Behind the glowing belly window of a toy figure sits a box that spreads the lamps' light, backs the window and carries the electronics. Datum: the figure's vertical axis and the table; pairs are (sideways, height) in mm.

The window is an arch with half-widths of 27 at height 9, 28 at 20, 24 at 36 and 0 at 46. The back of its flange follows the round skin, 3.45 inside it; the skin's radius is 43 at height 19. The flange runs round the sides and top only, and ends at height 5.3; below and within it the window is 2 thick. The housing offers four screw seats 13 ahead of the axis, at (±33, 11.5) and (±31.5, 35). They are the ends of bosses 4.6 in diameter; all screws are thread-forming, 2.2 by 6.5.

To be carried: a lamp board, 35 by 30 by 1, with holes at (0, 14.5) and (0, 37.5); a main board with its front face 5 ahead of the axis and holes at (±21.5, 16.5 and 36); a vibration motor, 10 by 3. A fall puts 800 N on the window. We build 10,000 a year.

White ABS reflects well, and one injection moulding can be reflector, bracket and support at once.

The walls follow the arch and taper from 1.6 mm at the back to between 1.1 and 1.3 mm at the front. At the sides and top they end right behind the window's flange, so a blow lands on its whole length. The floor has no flange before it; it ends 1.5 mm behind the window and takes no part of the blow. The back wall lies level with the screw seats, and the lamps shine through a 31 by 15 mm opening in it.

The blow then pulls on four screws with 200 N each. The upper ones stand about 5.2 mm from the wall, so a flat ear 8.8 mm wide and 1.6 mm thick would see 200 × 5.2 / 3.75 = 277 MPa and break. Two sloping gussets, 1.3 mm thick, turn each ear into a channel and bring this below 15 MPa.

Four bosses hold the main board clear of the back wall, and two shorter ones inside take the lamp board's screws. The motor sits in a round pocket at the side, with a gap for its leads.

CAD program (build123d, mm):

```python
"""Light box."""

import functools
import math
from build123d import *

HEIGHT = 133
WALL = 2.2
DRAFT, RIB_DRAFT = 1, 0.6
FLOOR_R = 0.8
SIDE_R = 1
BELLY_R, BELLY_Z = 43, 19
FOOT_ARC, HIP_ARC, SHOULDER_ARC, NECK_ARC = 48, 90, 28, 4
HIP_ANGLE, CHEST_ANGLE = 8, 28
HEAD_R = 35.5
HEAD_Z = HEIGHT - HEAD_R
FLANGE_T = 1.2
ARCH = [(26.9, 9), (27.7, 14.6), (28.1, 20), (27.7, 25.3), (26.4, 30.5), (23.9, 36), (19, 41.2), (11.2, 44.7), (0, 46)]
ARCH_LEAN = 8
DIFFUSER_FOOT = 4.9  # height of the box's underside, 0.4 below the ends of the window's flange
SCREW_L = 6.5
PILOT_D, CLEAR_D, BOSS_D, EAR_D, EAR_T = 1.75, 2.5, 4.6, 5.4, 1.6
LEAD_IN = 0.3
RIB_T = 1.3
BOX_Y, BOX_SCREWS = -13, [(s * x, z) for x, z in ((33, 11.5), (31.5, 35)) for s in (1, -1)]
BOX_EAR, GUSSET_H, GUSSET_SLOPE = (13, 8.8), 12, 35
BOX_EDGE = 1.5  # the round of the light box's back edges ends on the mould's parting, which runs through the ears
LAMP_Z = 26
LAMP_WINDOW = (31, 15)
LAMP_SCREW = 11.5
LAMP_SCREWS = [(0, LAMP_Z + s * LAMP_SCREW) for s in (1, -1)]
MOTOR_D = 10
MOTOR_T = 3
MOTOR_X = 24.3
MOTOR_Z = LAMP_Z
MAIN_Y = -5
MAIN_SCREWS = [(s * 21.5, z) for z in (16.5, 36) for s in (1, -1)]


def tan(degrees):
    return math.tan(math.radians(degrees))


def polar(centre, radius, degrees):
    return (centre[0] + radius * math.cos(math.radians(degrees)), centre[1] + radius * math.sin(math.radians(degrees)))


def across(y):
    """The upright plane at y, drawn as seen from the front; it extrudes toward the front."""
    return Plane.XZ.offset(-y)


def cone(start, way, length, d, draft=0):
    """A pin of diameter d at start, which grows along its way by the draft."""
    plane = Plane(start, z_dir=way)
    return Solid.make_cone(d / 2, d / 2 + length * tan(draft), length, plane) if draft else Solid.make_cylinder(d / 2, length, plane)


def pins(places, y0, y1, d, draft=0):
    """Pins along Y at each (x, z), of diameter d at y0."""
    return [cone((x, y0, z), (0, y1 - y0, 0), abs(y1 - y0), d, draft) for x, z in places]


def lead_in(start, way, d):
    """The chamfer at the mouth of a hole."""
    return cone(start, way, LEAD_IN + 0.1, d + 2 * LEAD_IN, -45)


def pilots(places, start, end, axis="Y"):
    """Cored holes for the screws, each with its lead-in."""
    way = Vector(0, end - start, 0) if axis == "Y" else Vector(0, 0, end - start)
    mouths = [(a, start, b) if axis == "Y" else (a, b, start) for a, b in places]
    return [cone(at, way, way.length, PILOT_D, -RIB_DRAFT) + lead_in(at, way, PILOT_D) for at in mouths]


def drafted(outline, plane, length, draft):
    """An outline(grow) on the plane, drawn out along its normal; it grows by the draft."""
    faces = [plane * outline(0), plane.offset(length) * outline(abs(length) * tan(draft))]
    return Solid.make_loft([f.outer_wire() for f in faces], ruled=True)


def oblong(at, w, h, r=0):
    def outline(grow):
        with BuildSketch() as sketch, Locations(at):
            RectangleRounded(w + 2 * grow, h + 2 * grow, r + grow) if r else Rectangle(w + 2 * grow, h + 2 * grow)
        return sketch.face()
    return outline


def arch(more, sill, corner=0):
    """The belly window's outline, wider by more, on a sill at that height whose corners have that radius."""
    def outline(grow):
        (wide, middle), top = max(ARCH), ARCH[-1][1]
        g = more + grow
        right = [(x * (1 + g / wide), z + g * max(z - middle, 0) / (top - middle)) for x, z in ARCH]
        left = [(-x, z) for x, z in right[-2::-1]]
        x, z = right[0][0] - (right[0][1] - sill + grow) * tan(ARCH_LEAN), sill - grow
        with BuildSketch() as sketch:
            with BuildLine():
                Spline(*right, *left, tangents=[(tan(ARCH_LEAN), 1), (tan(ARCH_LEAN), -1)])
                Polyline(left[-1], (-x, z), (x, z), right[0])
            make_face()
            if corner:
                fillet(sketch.vertices().group_by(Axis.Y)[0], corner + grow)
        return sketch.face()
    return outline


def arcs():
    """The centres of the foot, hip, shoulder and neck arcs, as (radius, z)."""
    foot, hip = (BELLY_R - FOOT_ARC, BELLY_Z), (BELLY_R - HIP_ARC, BELLY_Z)
    shoulder = polar(hip, HIP_ARC - SHOULDER_ARC, HIP_ANGLE)
    start, way = Vector(polar(shoulder, SHOULDER_ARC + NECK_ARC, CHEST_ANGLE)), Vector(polar((0, 0), 1, CHEST_ANGLE + 90))
    to_head = Vector(0, HEAD_Z) - start
    run = to_head.dot(way) - math.sqrt((HEAD_R + NECK_ARC) ** 2 - to_head.cross(way).length ** 2)
    return foot, hip, shoulder, tuple(start + way * run)[:2]


@functools.cache
def profile(inset, floor=-6):
    """Half the figure's section above the floor, inset from its skin."""
    foot, hip, shoulder, neck = arcs()
    chin = math.degrees(math.atan2(neck[1] - HEAD_Z, neck[0]))
    low = polar(foot, FOOT_ARC - inset, math.degrees(math.asin((floor - BELLY_Z) / (FOOT_ARC - inset))))
    widest, hip_end = (BELLY_R - inset, BELLY_Z), polar(hip, HIP_ARC - inset, HIP_ANGLE)
    chest = polar(shoulder, SHOULDER_ARC - inset, CHEST_ANGLE), polar(neck, NECK_ARC + inset, CHEST_ANGLE + 180)
    jaw, top = polar((0, HEAD_Z), HEAD_R - inset, chin), (0, HEIGHT - inset)
    with BuildSketch() as sketch:
        with BuildLine():
            Polyline(top, (0, floor), low)
            RadiusArc(low, widest, inset - FOOT_ARC)
            RadiusArc(widest, hip_end, inset - HIP_ARC)
            RadiusArc(hip_end, chest[0], inset - SHOULDER_ARC)
            Line(*chest)
            RadiusArc(chest[1], jaw, NECK_ARC + inset)
            ThreePointArc(jaw, (HEAD_R - inset, HEAD_Z), top)
        make_face()
    return sketch.face()


def turned(section):
    return Solid.revolve(Plane.XZ * section, 360, Axis.Z)


@functools.cache
def skin(inset):
    """The figure as a solid, inset from its outside."""
    return turned(profile(inset))


def box_ear(x, z):
    """An ear of the light box with its screw at (x, z): a channel whose two sloping gussets, one on each side of the boss, tie it to the wall."""
    s, (length, width) = math.copysign(1, x), BOX_EAR
    middle = (x + s * (EAR_D - length) / 2, z)
    with BuildPart() as channel:
        add(drafted(oblong(middle, length + 2, width - 2 * RIB_T), across(BOX_Y), GUSSET_H + 1, RIB_DRAFT))
        fillet(channel.faces().sort_by(Axis.Y)[-1].edges().filter_by(Axis.X), RIB_T / 2)
    with BuildPart() as ear:
        add(drafted(oblong(middle, length, width), across(BOX_Y + EAR_T), EAR_T + GUSSET_H, -RIB_DRAFT))
        fillet(ear.faces().sort_by(Axis.Y)[-1].edges().filter_by(Axis.X), BOX_EDGE)
        add(channel.part, mode=Mode.SUBTRACT)
        split(bisect_by=Plane((x + s * (EAR_D / 2 - 0.1), BOX_Y, z), z_dir=(-s, tan(GUSSET_SLOPE), 0)))
    return ear.part


@functools.cache
def make_light_box():
    back, depth, motor = BOX_Y + EAR_T, BELLY_R + BOX_Y, (MOTOR_X, MOTOR_Z)
    with BuildPart() as reflector:
        add(drafted(arch(0, DIFFUSER_FOOT + EAR_T, SIDE_R), across(BOX_Y), depth, RIB_DRAFT))
        fillet(reflector.faces().sort_by(Axis.Y)[-1].edges(), FLOOR_R)
    with BuildPart() as box:
        add(drafted(arch(EAR_T, DIFFUSER_FOOT, SIDE_R + EAR_T), across(back), EAR_T + depth, -RIB_DRAFT))
        fillet(box.faces().sort_by(Axis.Y)[-1].edges(), BOX_EDGE)
        add(skin(WALL + 0.08 + FLANGE_T), mode=Mode.INTERSECT)
        add([box_ear(*at) for at in BOX_SCREWS] + pins([motor], back, BOX_Y, MOTOR_D + 3))
        add(reflector.part, mode=Mode.SUBTRACT)
        add(pins(MAIN_SCREWS, MAIN_Y, back - EAR_T / 2, BOSS_D, DRAFT) + pins(LAMP_SCREWS, back - SCREW_L, BOX_Y, BOSS_D, DRAFT))
        add(pins([motor], back + MOTOR_T - 0.5, back, MOTOR_D + 2.6, DRAFT))
        add(pins([motor], back, back + MOTOR_T, MOTOR_D + 0.2) + [lead_in((MOTOR_X, back + MOTOR_T - 0.5, MOTOR_Z), (0, -1, 0), MOTOR_D + 0.2)], mode=Mode.SUBTRACT)
        add(drafted(oblong((MOTOR_X + MOTOR_D / 2, MOTOR_Z), 4, 3), across(back), -MOTOR_T, DRAFT), mode=Mode.SUBTRACT)  # for the motor's leads
        add(pilots(MAIN_SCREWS, MAIN_Y, back) + pilots(LAMP_SCREWS, back, back - SCREW_L), mode=Mode.SUBTRACT)
        with BuildSketch(across(back)):
            with Locations((0, LAMP_Z)):
                RectangleRounded(*LAMP_WINDOW, 2)
            with Locations(*BOX_SCREWS):
                Circle(CLEAR_D / 2)
        extrude(amount=EAR_T, mode=Mode.SUBTRACT)
    return box.part


result = make_light_box()
```
